- The rib stiffens the deck across a satellite's main equipment bay and lets the harness through.
- Datum: the front cross-member's inner face, and the deck as height 0. The rear cross-member's face is at 730 mm. Thin covers lie at height 100. The rib is welded to the deck and, at its ends, to both cross-members.
- Cable bundles cross at height 50, at 165, 365, 465, 565 and 665 mm. Each needs a 54 mm clear opening, with a bought bush 0.8 mm thick to protect it.
- In launch a rubber rest, 10 mm wide, presses down through the cover at 206 mm with about 420 N.
- Equipment boxes stand on both sides, so keep within 30 mm along the craft.
- Four in each craft, in left and right positions: 5,760 a year.

The load is small and the openings are large, so this is a job for sheet. I take 2 mm 5052-H32, which bends without cracking and welds well. It is cut by laser and folded to a U, 100 mm high with 24 mm flanges. One flange lies on the deck for welding. The other gives the 10 mm rest a broad seat under the cover.

The 420 N at 206 mm bends the rib by about 62 N m. The flanges alone, without the pierced web, would see some 13 MPa.

The openings are 56 mm, which leaves 54.4 inside the bush and 22 mm of web above and below. I cut seven at 100 mm pitch, not five. The pattern is then symmetrical, so the rib can't be welded in end for end by mistake, and each spare hole saves 13 g. With every hole at mid-height, the same part turned over serves the other hand. The middle of the rest falls between two holes.

The part in FreeCAD (millimetres):

```python
"""Long rib, drawn lying on its web. X runs rearward from mid-length, 365 from the front cross-member; Y is the height from the rib's middle, 50 above the deck; the flanges point to +Z."""

import FreeCAD as App
import Part
from FreeCAD import Vector


def row(count, pitch, middle=0):
    return [middle + (k - (count - 1) / 2) * pitch for k in range(count)]


FRONT_Y = -620
REAR_Y = 720
STEP_Y = 440
RAIL_W, RAIL_H = 25, 100
SIDE_BAY = REAR_Y - RAIL_W - STEP_Y  # clear width of the battery bays and of the open front shelf
FRONT_SPAR_Y, REAR_SPAR_Y = FRONT_Y + 1.5 * RAIL_W + SIDE_BAY, STEP_Y - RAIL_W / 2
MAIN_BAY = REAR_SPAR_Y - FRONT_SPAR_Y - RAIL_W
RIB_T = 2
RIB_FLANGE = 24
RIB_HOLE = 56
RIB_HOLE_PITCH = 100


def channel(web, flange, thickness):
    """The section of a sheet bent to a U: the web's outer face on the first axis."""
    half, t = web / 2, thickness
    return [(-half, flange), (-half, 0, 2 * t), (half, 0, 2 * t), (half, flange), (half - t, flange), (half - t, t, t), (t - half, t, t), (t - half, flange)]


length = MAIN_BAY
count = 7

section = channel(RAIL_H, RIB_FLANGE, RIB_T)
corners = [Vector(-length / 2, p[0], p[1]) for p in section]
sheet = Part.Face(Part.makePolygon(corners + corners[:1])).extrude(Vector(length, 0, 0))

# Round the bends along the sheet
for y, z, radius in [p for p in section if len(p) == 3]:
    bend = [e for e in sheet.Edges if e.CenterOfMass.distanceToPoint(Vector(0, y, z)) < 0.001]
    sheet = sheet.makeFillet(radius, bend)

holes = [Part.makeCylinder(RIB_HOLE / 2, RIB_T, Vector(x, 0, 0)) for x in row(count, RIB_HOLE_PITCH)]
result = sheet.cut(holes)
Part.show(result)
```
